At the top of a solenoid valve's brass guide tube, 12 mm outside and 10 mm inside, one piece must close the tube against 25 bar of oil, draw the plunger up magnetically and stop it. Taking the tube's end as zero, the shut plunger's top is 10.5 mm down and must rise 0.75 mm, pressed back by a 3.7 mm spring with about 9 N; above, a steel can 1.2 mm thick with a 4.5 mm centre hole is clamped down at 2 mm up and carries the flux on. The coil, with a 12.2 mm bore, has to slide off over this piece without any oil being lost; outside it is salty and damp, and two valves per unit make 10,000 a year.

It is pole piece, plug and anchor in one, so it needs a magnetic steel that resists rust. Stainless 430 is one, and the piece is turned from bar.

A 12 mm flange rests on the tube's end and sets the depth. The spigot below it is 9.75 mm long, which leaves 0.75 mm above the shut plunger. The flange is no wider than the tube, so the coil passes over it.

The spigot is 9.9 mm across, with 0.05 mm all round for solder. Pressure pushes it out with 2.5 × 78.5 = 196 N. Spread over some 290 mm² of joint, that is 0.7 N/mm². Solder doesn't readily wet stainless steel, so the piece is tinned over a nickel strike.

The can's screw goes into an M4 thread 6 mm deep. The hole is blind and leaves about 3 mm of metal above the oil, so removing the coil opens nothing.

CAD program (CadQuery, mm):

```python
"""Valve stop. z runs up the valve's axis; the guide tube's end, the brief's zero, is at z = 29."""

from math import radians, tan
import cadquery as cq

BREAK = 0.5
M4 = 4
M4_CORE = 3.3
CAVITY_DEPTH = 12
SEAT_COLLAR_T = 1.5
TUBE_D = 12
TUBE_BORE = 10
TUBE_TOP = 29
PLUNGER_L = 29
STROKE = 0.75
PLUNGER_Z = SEAT_COLLAR_T - CAVITY_DEPTH
STOP_Z, STOP_TOP, SOLDER_PLAY, STOP_THREAD, STOP_DRILL = PLUNGER_Z + PLUNGER_L + STROKE, 31, 0.1, 6, 8


def slope(height, angle):
    return height * tan(radians(angle))


def half_section(*points):
    """The section of a round piece, from (diameter, z) corners."""
    return cq.Workplane("XZ").polyline([(d / 2, z) for d, z in points]).close()


def stepped_hole(*steps, point=True):
    """A hole down from z = 0 in (diameter, depth) steps, ending flat or in a 140 degree point."""
    corners, top = [(0, 0)], 0
    for d, depth in steps:
        corners += [(d, -top), (d, -depth)]
        top = depth
    corners.append((0, -top - point * slope(d / 2, 20)))
    return half_section(*corners).revolve(360, (0, 0, 0), (0, 1, 0))


STOP = [
    (TUBE_BORE - SOLDER_PLAY - 0.6, STOP_Z),
    (TUBE_BORE - SOLDER_PLAY, STOP_Z + 0.3),
    (TUBE_BORE - SOLDER_PLAY, TUBE_TOP),
    (TUBE_D, TUBE_TOP),
    (TUBE_D, STOP_TOP - BREAK),
    (TUBE_D - 2 * BREAK, STOP_TOP),
]

stop = (
    half_section((0, STOP_Z), *STOP, (0, STOP_TOP))
    .revolve(360, (0, 0, 0), (0, 1, 0))
    .cut(stepped_hole((M4, STOP_THREAD), (M4_CORE, STOP_DRILL)).translate((0, 0, STOP_TOP)))
)

result = stop
```
